Design the lever that holds a thin steel stiffener down in its nest while parts are pressed into it. Take the pivot as zero, X along the lever and Z up. The pivot is a shoulder screw, 5 across and 8 long under its head, on a flat upright face. A second such screw at X 193 pulls down with 71 N, and moves straight up 7 to release. The stiffener's top edge is at Z -11 and wants its pressure at X 89. Two 3 mm pins stand 5 out of the face at X 29 and 149, Z -9.3, and must not be touched. Indoors, dry, one stroke a minute. Ten a year.

The lever is a flat bar 12 deep, laser-cut from S235 plate. It is skimmed to 7.8, which leaves 0.2 of side play under the 8 mm shoulders. The pivot hole is reamed to 5.

A pad 24 wide reaches 5 below the bar to the stiffener. That keeps the bar's underside at Z -6, 1.8 above the two pins. The pad presses with 71 x 193 / 89 = 154 N.

The far end is an open fork 5.2 high. The driving pin rises straight while the lever swings about 2 degrees, so the pin has to slide a little along it. Bending is worst beside the pad: 71 x 92 = 6.5 N m on a 12 x 7.8 section gives 35 MPa, which mild steel carries easily.

CAD program (CadQuery, mm):

```python
"""Clamp jaw.

The numbers below are places in the machine, where the pivot is at (258, 436, 317) on the upright face. The finished
solid has its origin under the middle of the bar: there the pivot is at X -96.5, Z 6, and the pad reaches down to Z -5.
"""

import cadquery as cq

WORK_Y, WORK_Z = 436, 286  # the nest's back face, and the level on which the parts travel
STIFFENER_X = (279 + 415) / 2
STIFFENER_TOP = WORK_Z + 20
CLAMP_POCKET_X = (420 + 482) / 2
CLAMP_SLIDE_Z = 268
CLAMP_TABLE_HOLE = 48
CLAMP_RESERVE = 1  # stroke left when the jaw bears on the stiffener
JAW_PIN_X, JAW_PIN_Z = CLAMP_POCKET_X, CLAMP_SLIDE_Z + CLAMP_RESERVE + CLAMP_TABLE_HOLE
JAW_PIVOT_X = 258
JAW_PIN_D = 5
JAW_PIN_LENGTH = 8
PIVOT_PLAY = 0.2

# The extent of the jaw and its pad
x0, x1 = JAW_PIVOT_X - 7, JAW_PIN_X + 7
z0, z1 = JAW_PIN_Z - 6, JAW_PIN_Z + 6
pad_x0, pad_x1 = STIFFENER_X - 12, STIFFENER_X + 12
y = WORK_Y - JAW_PIN_LENGTH / 2
thickness = JAW_PIN_LENGTH - PIVOT_PLAY

fork_x = JAW_PIN_X - 1
r = (JAW_PIN_D + PIVOT_PLAY) / 2

upright = cq.Workplane("XZ", origin=(0, y, 0))

# Bar with the pad under it
jaw = (
    upright
    .polyline([
        (x0, z0), (pad_x0, z0), (pad_x0, STIFFENER_TOP), (pad_x1, STIFFENER_TOP),
        (pad_x1, z0), (x1, z0), (x1, z1), (x0, z1),
    ])
    .close()
    .extrude(thickness / 2, both=True)
)
jaw = (
    jaw
    .edges("|Y")
    .edges(cq.selectors.BoxSelector((pad_x0 - 1, y - 1, z0 - 1), (pad_x1 + 1, y + 1, z0 + 1)))
    .fillet(r)
)
jaw = jaw.edges("|Y and <X").fillet(4)
jaw = jaw.edges("|Y and >X").fillet(1)
jaw = jaw.edges("|Y and <Z").fillet(1)

# Fork, open at the end of the bar
fork = (
    upright
    .center(x1, JAW_PIN_Z)
    .slot2D(2 * (x1 - fork_x + r), 2 * r)
    .extrude(JAW_PIN_LENGTH / 2, both=True)
)

# Pivot hole
pivot = (
    upright
    .center(JAW_PIVOT_X, JAW_PIN_Z)
    .circle(JAW_PIN_D / 2)
    .extrude(JAW_PIN_LENGTH / 2, both=True)
)

result = jaw.cut(fork).cut(pivot).translate((-(x0 + x1) / 2, -y, -z0))
```
